Each wheel of a small drawing robot has a gear train, which this part holds and keeps free of paper dust. Measure from the wheel's axle and the motor's face. The motor's axis is 26 mm ahead, with a 5.4 mm pilot and two ear holes 20 mm apart; 1.5 mm gear pins stand 18 and 10 mm ahead, and their gears start 2.7 and 5.1 mm out. The gears' tip radii are 6.2 mm, and 8.2 mm on the axle. The wheel shaft has a 3 mm journal up to a collar at 6.1 mm, and a screwed cover closes the train at 10.1 mm. The wheel takes up to 5.7 N, 17 mm out. Chassis bosses meet the part 1.5 mm below the axle: screws 4.3 mm behind and 4 mm inboard, 14.2 mm behind and 7.5 mm outboard, 37.6 mm ahead and 7.5 mm outboard; 1.9 mm pegs 7.7 mm behind and 4 mm inboard, 37.6 mm ahead and 3.3 mm outboard. The opposite drive is this one turned over. Yearly need: 100,000.

Acetal lets the case serve as the shaft's bearing, so no bush is needed. It is an open tray, injection moulded, with a 2 mm web toward the motor and 1.4 mm side walls.

- **Bearing:** a boss carries the journal up to 6 mm, with a 3.1 mm bore at its tight end. That leaves 0.1 mm under the collar.
- **Gears:** the pins stand in blind holes. A boss and a rib hold the two gears at their different heights.
- **Feet:** three feet, 3 mm thick, lie in the plane of the axle. The case therefore fits either side when turned over, and one mould makes both. The wheel's load presses the inboard foot down. The two outer screws share 5.7 × 21 / 11.5 = 10.4 N.
- **Location:** one peg enters a round hole and the other a slot, so moulding shrinkage can't jam them.

A slide forms the holes in the feet.

The model, in build123d:

```python
"""Gear case. The origin is on the wheel's axle, level with the motor's face; x runs back and z outboard."""

import functools
import math
from build123d import *

DRAFT = 0.6
LEAN = math.tan(math.radians(DRAFT))
LEAD_IN = 0.3
PILOT_D = 1.6
CLEAR_D = 2.3
BOSS_D = 4.3
DOWEL_HOLE = 2
DOWEL_SLOT = 2.6
MODULE = 0.4
PINION = 10
IDLER = 30
BULL = 40
SECOND_Y = -MODULE * (PINION + BULL) / 2
FIRST_Y = SECOND_Y - MODULE * (PINION + IDLER) / 2
MOTOR_Y = FIRST_Y - MODULE * (PINION + IDLER) / 2
CASE_H = 10.1
CASE_WALL = 2
CASE_HALF = 12.2
CASE_NOSE = -35
CASE_SHOULDER = -2.5
CASE_END_R = 10.2
MOTOR_EARS = 20  # between the holes
CASE_SCREWS = [(y, way * MOTOR_EARS / 2) for y in (MOTOR_Y, -5.6) for way in (-1, 1)]
CASE_FEET, CASE_FOOT_T = [(4.3, -4), (14.2, 7.5), (-37.6, 7.5)], 3  # along the case, and out from the motor's face
CASE_DOWELS = [(-37.6, 3.3), (7.7, -4)]
FIRST_Z = 2.7
SECOND_Z = 5.1
BULL_Z = 7.1
GEAR_PIN_D = 1.5
SHAFT_D = 3
SHAFT_COLLAR_H = 1
END_PLAY = 0.1
UP_FROM = (Align.CENTER, Align.CENTER, Align.MIN)
X, Y, Z = Vector(1, 0, 0), Vector(0, 1, 0), Vector(0, 0, 1)


def facing(at, way, across=None):
    """A place whose z points the given way."""
    way = Vector(way)
    return Plane(Vector(at), across or (Y if abs(way.normalized().X) > 0.9 else X), way).location


def oblong(x0, x1, y0, y1, z=0, radius=0):
    with BuildSketch(Plane.XY.offset(z)) as sketch:
        with Locations(((x0 + x1) / 2, (y0 + y1) / 2)):
            RectangleRounded(x1 - x0, y1 - y0, radius) if radius else Rectangle(x1 - x0, y1 - y0)
    return sketch.sketch


def drawn(sketch, amount, both=False, angle=DRAFT):
    """A level sketch, extruded along z, with draft on every side."""
    face = sketch.faces()[0]
    with BuildPart() as part:
        extrude(face, amount=amount, dir=Z)
        if angle:
            draft([side for side in part.faces() if abs(side.normal_at().Z) < 0.5], Plane(face.center(), X, Z * amount), angle)
        if both:
            mirror(about=Plane.XY.offset(face.center().Z))
    return part.part


def block(x0, x1, y0, y1, z0, z1, radius=0, angle=DRAFT):
    """A block with these sides at z0, which narrows toward z1."""
    return drawn(oblong(x0, x1, y0, y1, z0, radius), z1 - z0, angle=angle)


def turned(profile):
    """A round body about z, from (radius, z) points."""
    with BuildPart() as part:
        with BuildSketch(Plane.XZ):
            Polygon(*profile, align=None)
        revolve(axis=Axis.Z)
    return part.part


def peg(d, z0, z1):
    """A drafted round of diameter d at z0, which narrows toward z1."""
    return turned([(0, z0), (d / 2, z0), (d / 2 - abs(z1 - z0) * LEAN, z1), (0, z1)])


@functools.cache
def pilot(depth):
    """For a thread-forming screw, down from z = 0, with a lead-in."""
    r = PILOT_D / 2
    return turned([(0, 0.1), (r + 0.35, 0.1), (r + 0.03, -0.25), (r + 0.03 - depth * LEAN, -depth), (0, -depth)])


def dowel_holes(places, length):
    """A slot along x at the first place, and a round hole at the second."""
    with BuildPart() as holes:
        with BuildSketch(Plane(places[0])):
            SlotOverall(DOWEL_SLOT, DOWEL_HOLE)
        with BuildSketch(Plane(places[1])):
            Circle(DOWEL_HOLE / 2)
        extrude(amount=length / 2, both=True)
    return holes.part.solids()


def case_outline(inset, z):
    with BuildSketch(Plane.XY.offset(z)) as sketch:
        add(oblong(CASE_NOSE + inset, CASE_SHOULDER - inset, inset - CASE_HALF, CASE_HALF - inset, radius=3 - inset))
        Circle(CASE_END_R - inset)
    return sketch.sketch


def case_foot_holes(length=CASE_FOOT_T + 1):
    screws = [peg(CLEAR_D, length / 2, -length / 2).moved(facing((x, 0, z), Y)) for x, z in CASE_FEET]
    return screws + dowel_holes([facing((x, 0, z), Y) for x, z in CASE_DOWELS], length)


BEARING_TOP = BULL_Z - SHAFT_COLLAR_H - END_PLAY

r = GEAR_PIN_D / 2
with BuildPart() as part:
    add(drawn(case_outline(0, CASE_H), -CASE_H))
    add(drawn(case_outline(1.4, CASE_H), CASE_WALL - CASE_H), mode=Mode.SUBTRACT)
    with Locations(*CASE_SCREWS):
        add(peg(BOSS_D - 0.1, CASE_WALL - 0.1, CASE_H))
        with Locations((0, 0, CASE_H)):
            add(pilot(4.6), mode=Mode.SUBTRACT)
    with Locations(*[facing((x, y, 0), -Z) for x, y in CASE_SCREWS[:2]]):  # the motor's ears
        add(pilot(5.6), mode=Mode.SUBTRACT)
    add(peg(5.8, CASE_WALL - 0.1, BEARING_TOP))  # the shaft's inner bearing
    with Locations((FIRST_Y, 0)):
        add(peg(3.6, CASE_WALL - 0.1, FIRST_Z - 0.15))
    add(block(SECOND_Y + 1.1, -2.2, -1.2, 1.2, CASE_WALL - 0.1, SECOND_Z - 0.15))  # bears the second gear
    with Locations((FIRST_Y, 0, 0.95), (SECOND_Y, 0, 0.95)):
        Cylinder(r, 3, align=UP_FROM, mode=Mode.SUBTRACT)
    with Locations((MOTOR_Y, 0)):  # the motor's pilot; the pinion passes through
        Cylinder(2.75, 2 * CASE_WALL + 0.1, mode=Mode.SUBTRACT)
    (inboard, rear, front), half, bore = CASE_FEET, CASE_FOOT_T / 2 + 0.035, SHAFT_D / 2 + 0.05
    add(block(inboard[0] - 2.4, CASE_DOWELS[1][0] + 2.2, -half, half, 0, inboard[1] - 2.6))  # one foot inboard, which the wheel's load presses down
    add(block(CASE_END_R - 1, rear[0] + 2.6, -half, half, CASE_H, rear[1] - 2.6))  # and one at each end, which holds it down
    add(block(front[0] - 2.6, CASE_NOSE + 1, -half, half, CASE_H, CASE_DOWELS[0][1] - 2.4))
    bearing = turned([(0, -0.1), (bore + BEARING_TOP * LEAN, -0.1), (bore, BEARING_TOP - LEAD_IN), (bore + LEAD_IN, BEARING_TOP), (0, BEARING_TOP)])
    add([*case_foot_holes(), bearing], mode=Mode.SUBTRACT)

result = part.part
```
